Each control surface of a small flying wing swings on two of these. Take the hinge axis as datum.
- A bronze bush, 4.5 mm outside and 4 mm long, sits on the axis and is glued in. A 3 mm pin turns in it.
- The wing's spar is a flat laminate face 13 mm ahead of the axis, with at least 6.5 mm of clear height above and below it. Don't drill it.
- The surface's nose reaches 8.8 mm ahead of the axis. Its notch for this part is at least 4.5 mm wide, and extends 5.5 mm behind the axis and 6.8 mm above and below.
- It swings 20° each way.
- The load is about 50 N fore and aft with the servo at its peak.
- -30 °C and rain; 4,000 a year.

The load is light, but the notch is narrow and the spar can't be drilled. I make a T: a thin lug that reaches into the notch, on a foot bonded to the spar.

The lug is 4 mm thick, as long as the bush, and ends in a 9 mm round eye. That leaves 1 mm to the back of the notch, and because the eye is concentric with the axis it clears at every angle. The bore is 4.6 mm, for glue round the bush. Beside it, 17.6 mm² of section carries 50 N at under 3 MPa.

The foot is 24 mm along the spar, 11 mm high and 1.5 mm thick. Pulled by 50 N, its glue sees about 0.2 MPa on average. So thin a foot bends, and most of the pull stays behind the lug: if only the 30 mm² there held, the glue would see 1.7 MPa, which is still light for a structural epoxy on roughened nylon. At 4,000 a year it is moulded in glass-filled nylon, parted through the lug so that both halves of the foot draw freely.

The part in CadQuery (millimetres):

```python
"""Hinge bracket. The hinge axis is z, y points up, and the spar lies toward -x."""

import cadquery as cq

BOND = 0.1
FINE_DRAFT = 0.6
PANEL_SPAR_T = 5
SPAR_SET = 15.5
BRACKET_T = 4
HINGE_BUSH = 4.5

spar_face = PANEL_SPAR_T / 2 - SPAR_SET

web = (
    cq.Workplane("XY")
    .workplane(offset=-BRACKET_T / 2)
    .polyline([(spar_face + 0.5, -3.8), (0, -3), (0, 3), (spar_face + 0.5, 3.8)])
    .close()
    .extrude(BRACKET_T)
)
pad = (
    cq.Workplane("XY")
    .center(spar_face + 1.5 / 2, 0)
    .rect(1.5, 11)
    .extrude(12, taper=FINE_DRAFT)
)

bracket = (
    cq.Workplane("XY")
    .workplane(offset=-BRACKET_T / 2)
    .circle(4.5)
    .extrude(BRACKET_T)
    .union(web)
    .faces(">Z")
    .workplane(origin=(0, 0, 0))
    .hole(HINGE_BUSH + BOND)
    .union(pad)
    .union(pad.mirror("XY"))
)

result = bracket
```
